A mobile robot needs a shelf for its drives and switchgear behind the left door. Measure x outward from the vehicle's middle and y along it.

- Supports: two level ledges, from y = ±162 to ±202, with M5 threads at x = 112 and 358, y = ±184.
- Three servo drives, each on two M5 screws at x = 116 and 244, in rows at y = 110, 10 and -90.
- One equipment rail on M5 screws at x = 330, y = ±156.
- All units together weigh 3.7 kg and are screwed down from above; nobody can hold a nut below.
- Frame posts stand 404 mm apart, at y = ±202. A bulkhead stands at x = 70, and cables must pass between it and the shelf. The door's frame begins at x = 420.
- 40 a year.

A flat sheet is enough here, because the ledges already support two edges. It is 3 mm S235, laser-cut and zinc plated. With all 36 N in the middle of the 324 mm span, it sags by about 0.2 mm.

The sheet is 396 mm long, which leaves 4 mm at each post. It runs from x = 100 to 398, so 30 mm stays open beside the bulkhead for cables.

Since no one can reach a nut, eight 6.4 mm holes take M5 clinch nuts, pressed in from below before the units go on. The rail's two nuts come closest to the ledges and clear them by about 1.6 mm. Four 5.5 mm holes take the screws into the ledges.

The model, in build123d:

```python
"""Electrical tray."""

from build123d import *

UP = (0, 0, 1)
CUT = Mode.SUBTRACT
CLEAR = {3: 3.4, 4: 4.5, 5: 5.5, 6: 6.6, 8: 9, 10: 11, 12: 13.5}  # ISO 273 medium
CLINCH_HOLE = {4: 5.4, 5: 6.4}
TRAY_T = 3
TRAY_Y = 198
TRAY_X = (100, 398)
TRAY_SCREWS = [(x, y) for x in (112, 358) for y in (-184, 184)]
SERVO_X, SERVO_YS, SERVO_FEET = -180, (-110, -10, 90), [(-64, 0), (64, 0)]
DIN_X = -330
DIN_SCREWS = (-156, 156)


def facing(point, way):
    """A place at the point whose z axis looks along the way."""
    return Plane(point, z_dir=way).location


def boss(d, points, way, length, mode=Mode.ADD):
    with Locations(*[facing(p, way) for p in points]):
        Cylinder(d / 2, length, align=(Align.CENTER, Align.CENTER, Align.MIN), mode=mode)


def holes(d, points, way, depth):
    boss(d, points, way, depth, CUT)


def level(points, z, about=(0, 0)):
    return [(about[0] + p[0], about[1] + p[1], z) for p in points]


TRAY_FEET = [(SERVO_X + dx, y + dy) for y in SERVO_YS for dx, dy in SERVO_FEET] + [(DIN_X, y) for y in DIN_SCREWS]

with BuildPart() as tray:
    with BuildSketch():
        with Locations((sum(TRAY_X) / 2, 0)):
            RectangleRounded(TRAY_X[1] - TRAY_X[0], 2 * TRAY_Y, 6)
    extrude(amount=TRAY_T)
    holes(CLEAR[5], level(TRAY_SCREWS, 0), UP, TRAY_T)
    holes(CLINCH_HOLE[5], [(-x, -y, 0) for x, y in TRAY_FEET], UP, TRAY_T)

result = tray.part
```
